A toothed belt that pulls a trolley along a gantry turns round an idler pulley at the far end, and this part holds that pulley above the gantry's side tube. With the pulley's axis as datum, the flat top of the 60 mm wide tube is 77.6 mm below, the belt's middle runs 35 mm to one side of the part's face, and the pulley hangs on an M12 bolt that sits 5 mm below the axis, because turning the eccentric pulley about its bolt tensions the belt. The belt loads the bolt with up to 1.2 kN along the tube; two are fitted to each machine, 60 a year.

All tensioning is in the eccentric pulley, so the holder can be fixed. I make it a flat S235 plate, 200 long, 172.6 high and 10 thick, that stands on the tube and is welded along its foot.

The belt pulls in the plane of the plate, where it is very stiff: 1.2 kN at 78 mm gives 94 N m / 66,700 mm³ = 1.4 MPa at the weld. The belt runs 40 mm from the plate's middle and twists it with 48 N m, for a shear of about 11 MPa between the slots. The 200 mm foot keeps both low.

The bolt passes through a 13.5 mm hole in the plate, 5 mm below the pulley's axis, with its head on the far side from the pulley. Four slots of 36 x 14 stand round it on a pattern of 90 x 100. They cannot take the bolt, as the nearest is 49 mm from its middle, so without the hole the pulley could not be bolted to the plate. The outline, hole and slots are laser-cut, so the piece needs no folding or jig.

The part in CadQuery (millimetres):

```python
"""Gantry idler plate."""

import math
import cadquery as cq


def oblong(x0, x1, y0, y1):
    return [(x0, y0), (x1, y0), (x1, y1), (x0, y1)]


PULLEY_TEETH = 40
BELT_PITCH = 8
BELT_BACK = 1.5
ECCENTRIC = 5  # turning the pulley about its bolt tightens the belt
PULLEY_R = PULLEY_TEETH * BELT_PITCH / math.tau
BLOCK = (44, 30, 77.5)
GANTRY_TOP = 3190
GANTRY_BEAM_H = 100
TROLLEY_Z = GANTRY_TOP + GANTRY_BEAM_H + BLOCK[1]
GANTRY_PULLEY_Z = TROLLEY_Z - BELT_BACK - PULLEY_R
GANTRY_IDLER_PLATE_T = 10
GANTRY_IDLER_PLATE_OUTLINE = oblong(-100, 100, GANTRY_TOP - GANTRY_PULLEY_Z, 95)

result = (
    cq.Workplane("XY")
    .polyline(GANTRY_IDLER_PLATE_OUTLINE)
    .close()
    .extrude(GANTRY_IDLER_PLATE_T)
    .faces(">Z")
    .workplane(origin=(0, 0, 0))
    .rarray(90, 100, 2, 2)
    .slot2D(36, 14)
    .cutThruAll()
    .pushPoints([(0, -ECCENTRIC)])
    .hole(13.5)  # for the pulley's M12 bolt
)
```
